Behind each of five battery trays a cross rail holds the socket that the tray plugs into, and must not give way as the plug is pushed home or pulled out by hand. Zero is the middle of the face on which the socket sits. The socket's two M6 screws are 70 mm to each side. The rail ends at slide rails 296.5 mm to each side, with M6 screws 22 mm in front of the face, 20 mm up and down; the ball slides begin 32 mm in front. The cabinet's rear panel is 16 mm behind the face. A 16 mm power cable climbs past the front at 200 mm to one side, held by a clip with an M5 screw 16 mm nearer the middle, and a thin wire at 115 mm on the same side. Make 5,000 a year.

Plugging pushes on the middle of a strip 593 mm long, so stiffness from front to rear comes first. The rail is 2 mm galvanised sheet, laser cut and bent. Its web is 76 mm high, and lips 12 mm deep along the top and bottom edges raise the second moment of area from about 50 to 2,400 mm⁴. Under 100 N at the middle it bows about 0.9 mm; a flat strip would bow some 40 mm.

The lips point to the rear. There they stay 2 mm from the panel, and their edges point away from the cables in front.

The ends turn forward by 31 mm and lie against the slide rails. That covers the screws at 22 mm and stops 1 mm short of the ball slides.

Self-clinching nuts give the sheet its threads: two M6 for the socket, one M5 for the cable clip. The wire is tied round a 5 mm bar left between two slots, so it needs no clip.

CAD program (CadQuery, mm):

```python
"""Socket rail."""

import cadquery as cq

BOTH = (-1, 1)
CLEAR = {4: 4.5, 5: 5.5, 6: 6.6, 8: 9, 10: 11}  # clearance holes, ISO 273 medium
CLINCH_HOLE = {4: 5.4, 5: 6.4, 6: 8.7}
RELIEF = 0.5  # from a bend to the end of the flange next to it
TIE_BAR, TIE_SLOT = 5, (7, 3)  # a cable tie goes round the bar between two slots
WIDTH = 700
DEPTH = 830
SKIN = 1.5
DOOR_DEPTH = 21
DOOR_GAP = 4
BODY_X, BODY_Y = WIDTH / 2, (DEPTH - DOOR_DEPTH - DOOR_GAP) / 2
RETURN_PLAY = 1  # between the frame and each return of a side panel
FRAME_X = BODY_X - SKIN
FRAME_Y = BODY_Y - SKIN - RETURN_PLAY
UPRIGHT = 50
OPENING_X = FRAME_X - UPRIGHT
BLOCK_W = 169
ROW_GAP = 15
ROW_PITCH = BLOCK_W + ROW_GAP
SLIDE_RAIL_T = 2
SLIDE_X = OPENING_X - SLIDE_RAIL_T
TRAY_T = 1.5
SPACER_W = 12
TRAY_L = 4 * ROW_PITCH - SPACER_W + 2 * TRAY_T
TRAY_REAR = FRAME_Y - TRAY_L
CONNECTOR_D = 28
CONNECTOR_GAP = 1
EAR_HOLE_X = 70
SOCKET_RAIL_Y, SOCKET_RAIL_H, SOCKET_RAIL_LIP, SOCKET_RAIL_T = TRAY_REAR - 2 * CONNECTOR_D - CONNECTOR_GAP, 76, 12, 2
SOCKET_RAIL_REACH, SOCKET_RAIL_SCREW_AT = 31, [(SOCKET_RAIL_Y + 22, s * 20) for s in BOTH]
LEAD_CLIP = dict(d=16, w=12, t=1.4, reach=16, m=5)
MINUS_LEAD_X, PILOT_RETURN_X = -200, -115  # up the socket rails


def cross_plate(half, height, reach, lip, t):
    """A plate across the cabinet, with its front face on y = 0. Its ends turn forward, and its lips back, away from the cables."""
    top = height / 2
    inset = 2 * t + RELIEF
    end_z = top - t - inset
    lip_x = half - inset

    ends = (
        cq.Workplane("XY", origin=(0, 0, -end_z))
        .polyline([
            (-half, reach), (-half, -t), (half, -t), (half, reach),
            (half - t, reach), (half - t, 0), (t - half, 0), (t - half, reach),
        ])
        .close()
        .extrude(2 * end_z)
    )
    ends = ends.edges("|Z and <Y").fillet(2 * t)
    ends = ends.edges("|Z").filter(lambda e: abs(e.Center().y) < 0.01).fillet(t)

    lips = (
        cq.Workplane("YZ", origin=(-lip_x, 0, 0))
        .polyline([
            (-t - lip, -top), (0, -top), (0, top), (-t - lip, top),
            (-t - lip, top - t), (-t, top - t), (-t, t - top), (-t - lip, t - top),
        ])
        .close()
        .extrude(2 * lip_x)
    )
    lips = lips.edges("|X and >Y").fillet(2 * t)
    lips = lips.edges("|X").filter(lambda e: abs(e.Center().y + t) < 0.01).fillet(t)

    return ends.union(lips)


def tie_slots(x):
    """The two slots for a cable tie; the cable runs along z."""
    pitch = TIE_BAR + TIE_SLOT[1]
    return (
        cq.Workplane("XZ")
        .pushPoints([(x + s * pitch / 2, 0) for s in BOTH])
        .slot2D(*TIE_SLOT, 90)
        .extrude(SOCKET_RAIL_T)
    )


screw_holes = (
    cq.Workplane("YZ", origin=(-SLIDE_X, 0, 0))
    .pushPoints([(y - SOCKET_RAIL_Y, z) for y, z in SOCKET_RAIL_SCREW_AT])
    .circle(CLEAR[6] / 2)
    .extrude(2 * SLIDE_X)
)
ear_holes = (
    cq.Workplane("XZ")
    .pushPoints([(s * EAR_HOLE_X, 0) for s in BOTH])
    .circle(CLINCH_HOLE[6] / 2)
    .extrude(SOCKET_RAIL_T)
)
clip_hole = (
    cq.Workplane("XZ")
    .center(MINUS_LEAD_X + LEAD_CLIP["reach"], 0)
    .circle(CLINCH_HOLE[5] / 2)
    .extrude(SOCKET_RAIL_T)
)

result = (
    cross_plate(SLIDE_X, SOCKET_RAIL_H, SOCKET_RAIL_REACH, SOCKET_RAIL_LIP, SOCKET_RAIL_T)
    .cut(screw_holes)
    .cut(ear_holes)
    .cut(clip_hole)
    .cut(tie_slots(PILOT_RETURN_X))
)
```
